Please design the seal between a rover's electronics box and its front cover. It has to keep out coarse dust, not water, and the cover comes off often in the field, so the seal must stay with the cover.

The box offers a flat frame 550 wide and 258 high outside, 22 mm wide all round. Sixteen M4 screws hold the cover, a 1.5 mm aluminium sheet. From the middle of the lower edge they lie at x 0, ±119.5 and ±239 for z 13 and 245, and at x ±262 for z 36, 129 and 222. On each screw sits a round spacer, 8 mm across, that keeps cover and frame exactly 2 mm apart. One is needed a year, plus whatever spares you advise.

The spacers fix the gap at 2 mm, so thickness decides the squeeze. Foam 3 mm thick is pressed by a third, which closes small waves in the sheet without bowing the cover between screws. That takes soft polyurethane foam, which needs at most 10 kPa for this squeeze: the 18 mm band then pushes with 0.18 N/mm, and the cover bows only about 0.1 mm between screws 119.5 mm apart.

I cut it as one closed frame, 544 × 252 outside, with no joints for dust to find. The band is 18 mm wide. It starts 3 mm inside the box's edge and ends 1 mm short of the frame's inner edge, so it bears over nearly its whole width.

Sixteen 8 mm holes let the spacers through, with at least 4 mm of foam left on the inner side of each. The holes are as wide as the spacers and don't grip them, so glue each spacer to the cover, and let the glue set with the cover screwed on: the 4.2 mm bores leave an M4 screw only 0.1 mm all round, so the screws themselves must place the spacers. Grease the screws first, so that glue creeping into the bores doesn't hold them. Loose ones could drop into the electronics when the cover comes off. Self-adhesive foam stays on the cover when that comes off. Laser cutting needs no tool, so a spare costs little more than its sheet; I advise one. Never put neoprene or PVC foam under the laser instead: it gives off hydrogen chloride.

The model, in CadQuery:

```python
"""Cover gasket. It lies flat: X across and Y up (the brief's z) from the middle of the box's lower edge, Z through the foam."""

import cadquery as cq

FRAME_W = 550
BOX_W = FRAME_W
BOX_H = 258
GASKET_T, GASKET_W, SPACER = 3, 18, (8, 4.2, 2)  # the cover is screwed down on spacers, which squeeze the foam by a third
SCREW_IN, SCREW_ALONG = 13, 36  # panel screws: from the edge, and from the corner
COVER_ROWS = (5, 3)


def edge_screws(across, up):
    """(x, z) of the screws round a panel, evenly spaced along each edge."""
    spots = [((BOX_W - 2 * SCREW_ALONG) * (k / (across - 1) - 0.5), z) for k in range(across) for z in (SCREW_IN, BOX_H - SCREW_IN)]
    return spots + [(s * (BOX_W / 2 - SCREW_IN), SCREW_ALONG + (BOX_H - 2 * SCREW_ALONG) * k / (up - 1)) for s in (-1, 1) for k in range(up)]


COVER_SCREWS = edge_screws(*COVER_ROWS)

opening = (
    cq.Workplane("XY", origin=(0, BOX_H / 2, 0))
    .rect(BOX_W - 6 - 2 * GASKET_W, BOX_H - 6 - 2 * GASKET_W)
    .extrude(GASKET_T)
    .edges("|Z")
    .fillet(3)
)
# no grip: the spacers are glued to the cover
spacer_holes = cq.Workplane("XY").pushPoints(COVER_SCREWS).circle(SPACER[0] / 2).extrude(GASKET_T)

gasket = (
    cq.Workplane("XY", origin=(0, BOX_H / 2, 0))
    .rect(BOX_W - 6, BOX_H - 6)
    .extrude(GASKET_T)
    .edges("|Z")
    .fillet(3)
    .cut(opening)
    .cut(spacer_holes)
)

result = gasket
```
